Two battery packs, 5.4 kg together, lie side by side in a drone's nose. We need the frame that stops them going forward and holds up the front of their tray.

Datum: centre plane at floor level, midway between the front and rear lift rotors, x forward, z up. The packs may come no further than x = 323; their undersides are at z = 128. The tray is 3 thick, also with its top at z = 128, and ends in a tongue 60 wide that enters from behind. The fuselage is about 172 wide inside here and narrows forward. A strip 24 wide lies along the keel, with its seat for this frame at z = 106.

An airspeed sensor, 18 high and 28 wide, sticks to the front face at z = 139, and its 2.5 lead passes back below the tray. A landing with 0.5 g of drift pushes the packs forward with 27 N. 120 a year.

This is a flat frame with slots, so it is laser-cut from 3 mm birch plywood, which is light and bonds well.

The outline is the fuselage's section less its wall and a 0.16 bond line. A laser cuts square edges while the fuselage narrows forward, so the section is taken at the front face, the smaller one; the adhesive fills the rest.

The frame stops at z = 152. That leaves 24 of height for the packs to bear on, enough for 27 N, and backs the whole sensor, which ends at 148. Above, the nose stays open.

The tray's tongue has a slot of 60.2 x 3.2. Under it a 50 x 7 slot passes the lead, with 6 of wood between the two. A notch 25 wide fits over the keel strip and sets the frame's height.

The model, in CadQuery:

```python
"""Nose bulkhead. It stops the packs and carries the battery tray's tongue.

Drawn lying flat: x points to the drone's left, y is the height over the floor, and z points forward from the rear face, which stands at the drone's x = 323.
"""

import math
import cadquery as cq

GLUE = 0.16
FIT = 0.1
SHELL = 1.4
PLY = 3
NOSE_X = 463
TAIL_X = -809
HULL = [(NOSE_X, 4, 153, 145, 2, 2), (453, 28, 174, 130, 2.1, 2.2), (430, 52, 199, 118, 2.1, 2.4), (390, 71, 223, 109, 2.1, 2.6),
        (320, 88, 248, 102, 2.2, 2.8), (230, 99, 266, 99, 2.2, 2.8), (120, 104, 276, 97, 2.2, 2.8), (0, 103, 277, 96, 2.2, 2.8),
        (-120, 97, 275, 100, 2.2, 2.8), (-240, 85, 271, 111, 2.2, 2.7), (-380, 66, 265, 135, 2.2, 2.5), (-520, 46, 259, 162, 2.2, 2.3),
        (-660, 32, 252, 185, 2.1, 2.1), (TAIL_X, 24, 246, 198, 2, 2)]
DRAFT = 0.03  # spine and keel fall away from the mould's parting by this slope
NOSE_FRAME_X = 323
BATTERY_Z = 128
STRIP_HALF = 12
STRIP_SEAT = 4


def between(rows, at):
    """The row at a place, on a smooth curve through the given rows that never overshoots them."""
    steps = [b[0] - a[0] for a, b in zip(rows, rows[1:])]
    rates = [[(v - u) / h for u, v in zip(a, b)] for a, b, h in zip(rows, rows[1:], steps)]
    slopes = [rates[0], *([2 * p * q / (p + q) if p * q > 0 else 0 for p, q in zip(a, b)] for a, b in zip(rates, rates[1:])), rates[-1]]
    k = min(max(sum(r[0] <= at for r in rows) - 1, 0), len(steps) - 1)
    t, h = (at - rows[k][0]) / steps[k], steps[k]
    return [(1 + 2 * t) * (1 - t) ** 2 * a + t * (1 - t) ** 2 * h * p + t * t * (3 - 2 * t) * b + t * t * (t - 1) * h * q
            for a, b, p, q in zip(rows[k], rows[k + 1], slopes[k], slopes[k + 1])][1:]


def evenly(points, count):
    """Points at even steps along a fine polyline."""
    run = [0]
    for a, b in zip(points, points[1:]):
        run.append(run[-1] + math.dist(a, b))
    spots = []
    for k in range(count + 1):
        s = run[-1] * k / count
        i = min(sum(r <= s for r in run), len(run) - 1) - 1
        t = (s - run[i]) / (run[i + 1] - run[i])
        spots.append(tuple(u + (v - u) * t for u, v in zip(points[i], points[i + 1])))
    return spots


def oval_points(half, top, bottom, above, below, lean=0.0):
    """(y, z) from keel to spine round the left side of a section that is fuller than an ellipse."""
    mid, points = (top + bottom) / 2, []
    for k in range(361):
        across, up = math.sin(k * math.pi / 360), -math.cos(k * math.pi / 360)
        power, high = (above, top - mid) if up > 0 else (below, mid - bottom)
        reach = (abs(across) ** power + abs(up) ** power) ** (-1 / power)
        points.append((half * across * reach, mid + (high - lean * half * across * reach) * up * reach))
    return points


def hull_row(x, inset=0.0):
    """Half width, top, bottom and fullness of the fuselage at x, a depth under its skin."""
    rows = [(math.sqrt(NOSE_X + 0.2 - r[0]), *r[1:]) for r in HULL]
    here, behind = (between(rows, math.sqrt(NOSE_X + 0.2 - v)) for v in (x, x - 0.01))
    return [here[i] + way * inset * math.hypot(1, (behind[i] - here[i]) * 100) for i, way in enumerate((-1, -1, 1))] + here[3:]


def hull_z(x, y, inset=0.0, side=1):
    half, top, bottom, above, below = hull_row(x, inset)
    power = above if side > 0 else below
    return (top + bottom) / 2 + side * ((top - bottom) / 2 - DRAFT * abs(y)) * (1 - abs(y / half) ** power) ** (1 / power)


def hull_section(x, inset):
    """The fuselage's section at x, laid flat: its y and z become x and y."""
    side = evenly(oval_points(*hull_row(x, inset), lean=DRAFT), 16)
    ring = side + [(-y, z) for y, z in side[-2:0:-1]]
    return cq.Workplane("XY").spline(ring, periodic=True, parameters=list(range(33)), makeWire=True)


def strip_seat_z(x, side):
    """The height at which a bulkhead's notch lies on the spine's (1) or the keel's (-1) strip."""
    return hull_z(x + PLY / 2, 0, STRIP_SEAT, side)


keel_notch = cq.Workplane("XY").center(0, strip_seat_z(NOSE_FRAME_X, -1) - 5).rect(2 * STRIP_HALF + 1, 10).extrude(PLY)
upper_part = cq.Workplane("XY").center(0, 152 + 100).rect(300, 200).extrude(PLY)
tongue_slot = cq.Workplane("XY").center(0, BATTERY_Z - PLY / 2).rect(60 + 2 * FIT, PLY + 2 * FIT).extrude(PLY)
round_slot = cq.Workplane("XY").center(0, 115).slot2D(50, 7).extrude(PLY)

frame = (
    hull_section(NOSE_FRAME_X + PLY, SHELL + GLUE)
    .extrude(PLY)
    .cut(keel_notch)
    .cut(upper_part)
    .cut(tongue_slot)
    .cut(round_slot)
)

result = frame
```
